The fork carries an animatronic hand on its tilt axis and turns with the roll spindle. Datum: where the two axes cross, x along tilt, y to the hand's back, z to the fingers.

- Spindle: top face at z −23, 19 mm spigot 2 high, four M3 threads at radius 12.5 on x and y, 3 mm dowel at 45°. Cables rise through it.
- Hand: a yoke 35 wide, sweeping radius 11.7, on two 6 × 13 × 5 bearings with 15 × 1.1 flanges, outer faces at x ±24.1.
- Tilt link: 6 mm ball at (−9.5, −27.5, −16.7) on an M3 stud with a 6 mm shoulder 12.4 from the ball, rising 11° to the front. 105 N, 160 N at stall.
- Stops: 3 mm pins at y 7, z −8, reaching 2 into the yoke's sides; one at x −18.9, y 12.8, reaching 6 below.
- Collar: M2.5 screw at x 16, z −18, on a front face at y −16.

Roll torque: 10 N m.

Both bearings must share one axis, so the fork is a single piece of 6061-T6 and both seats are bored in it.

The cheeks stand 36 mm apart, which leaves 0.5 mm on each side of the yoke. They are 5 mm thick and 20 mm wide. The 12.99 mm bores give the bearings a light press, and the flanges stop against the outside.

The base is 8 mm thick. Its top lies at z −15, which leaves 3.3 mm under the sweeping yoke. A 19 mm hole fits the spigot and lets the cables through. At 10 N m each of the four screws would see 200 N sideways, and the dowel fixes the angle.

The front is milled flat at y −16 for collar and ball stud. The stud's seat is a 6.5 mm spot face tilted by 11°, so its shoulder bears squarely and the thread is not left to take the link's side load alone.

The stop pins sit in reamed holes with lead-ins.

The part in CadQuery (millimetres):

```python
"""Wrist fork."""

from math import cos, radians, sin
import cadquery as cq

PLAY = 0.05
DOWEL_D = 3
TILT_STOP = (10.6, -139)
ROLL_STOP = (22.8, 146)
WRIST_CHEEK_X, WRIST_CHEEK_R = (18, 23), 10
FORK_BASE_Z, FORK_BASE_R, FORK_BASE_HALF = (-23, -15), 25.5, 16
WRIST_SEAT = 12.99
BALL_AT = (-9.5, -27.5, -16.7)
STUD_RISE = 11
STUD_SPOT = 6.5
STUD_SINK = 0.7
COLLAR_SCREW = (16, -18)
NECK_BOLTS = 12.5
SPIGOT_D = 19
LEAD_IN = 0.3
PIN_LEAD_IN = 0.2


def polar(radius, angle):
    """y and z of a point at this radius from the tilt axis; angles run from z toward -y."""
    return -radius * sin(radians(angle)), radius * cos(radians(angle))


def around(radius, angle):
    return radius * cos(radians(angle)), radius * sin(radians(angle))


STUD_WAY = cq.Vector(0, -cos(radians(STUD_RISE)), sin(radians(STUD_RISE)))
STUD_REACH = round((-BALL_AT[1] - FORK_BASE_HALF) / cos(radians(STUD_RISE)) + STUD_SINK, 1)
NECK_SCREWS, NECK_DOWEL = [around(NECK_BOLTS, a) for a in (0, 90, 180, 270)], around(NECK_BOLTS, 45)
STUD_SEAT = cq.Plane(cq.Vector(*BALL_AT) - STUD_WAY * STUD_REACH, (1, 0, 0), STUD_WAY)


def make_wrist_fork():
    low, high = FORK_BASE_Z
    roll_x, roll_y = around(*ROLL_STOP)

    base = (
        cq.Workplane("XY", origin=(0, 0, low))
        .circle(FORK_BASE_R)
        .extrude(high - low)
        .intersect(
            cq.Workplane("XY", origin=(0, 0, low))
            .rect(2 * WRIST_CHEEK_X[1], 2 * FORK_BASE_HALF)
            .extrude(high - low)
        )
        .faces(">Z")
        .workplane(origin=(0, 0, 0))
        .pushPoints(NECK_SCREWS)
        .hole(3.2)
        .pushPoints([NECK_DOWEL])
        .hole(DOWEL_D + PLAY)
        # from below, where the workplane's y runs toward -y
        .faces("<Z")
        .workplane(origin=(0, 0, 0))
        .pushPoints([(0, 0)])
        .cskHole(SPIGOT_D, SPIGOT_D + 2 * LEAD_IN, 90)
        .pushPoints([(roll_x, -roll_y)])
        .cskHole(DOWEL_D, DOWEL_D + 2 * PIN_LEAD_IN, 90)
    )

    cheek = (
        cq.Workplane("YZ", origin=(WRIST_CHEEK_X[0], 0, 0))
        .moveTo(-WRIST_CHEEK_R, high)
        .lineTo(WRIST_CHEEK_R, high)
        .lineTo(WRIST_CHEEK_R, 0)
        .threePointArc((0, WRIST_CHEEK_R), (-WRIST_CHEEK_R, 0))
        .close()
        .extrude(WRIST_CHEEK_X[1] - WRIST_CHEEK_X[0])
        .faces(">X")
        .workplane(origin=(0, 0, 0))
        .pushPoints([(0, 0)])
        .cskHole(WRIST_SEAT, WRIST_SEAT + 2 * LEAD_IN, 90)
        .pushPoints([polar(*TILT_STOP)])
        .cskHole(DOWEL_D, DOWEL_D + 2 * PIN_LEAD_IN, 90)
    )

    collar_tap = (
        cq.Workplane("XZ", origin=(COLLAR_SCREW[0], -FORK_BASE_HALF, COLLAR_SCREW[1]))
        .circle(2.5 / 2)
        .extrude(-6.5)  # M2.5
    )
    stud_spot = cq.Workplane(STUD_SEAT).circle(STUD_SPOT / 2).extrude(3)
    stud_tap = cq.Workplane(STUD_SEAT).circle(3 / 2).extrude(-6)  # M3

    return (
        base.union(cheek)
        .union(cheek.mirror("YZ"))
        .cut(collar_tap)
        .cut(stud_spot)
        .cut(stud_tap)
    )


result = make_wrist_fork()
```
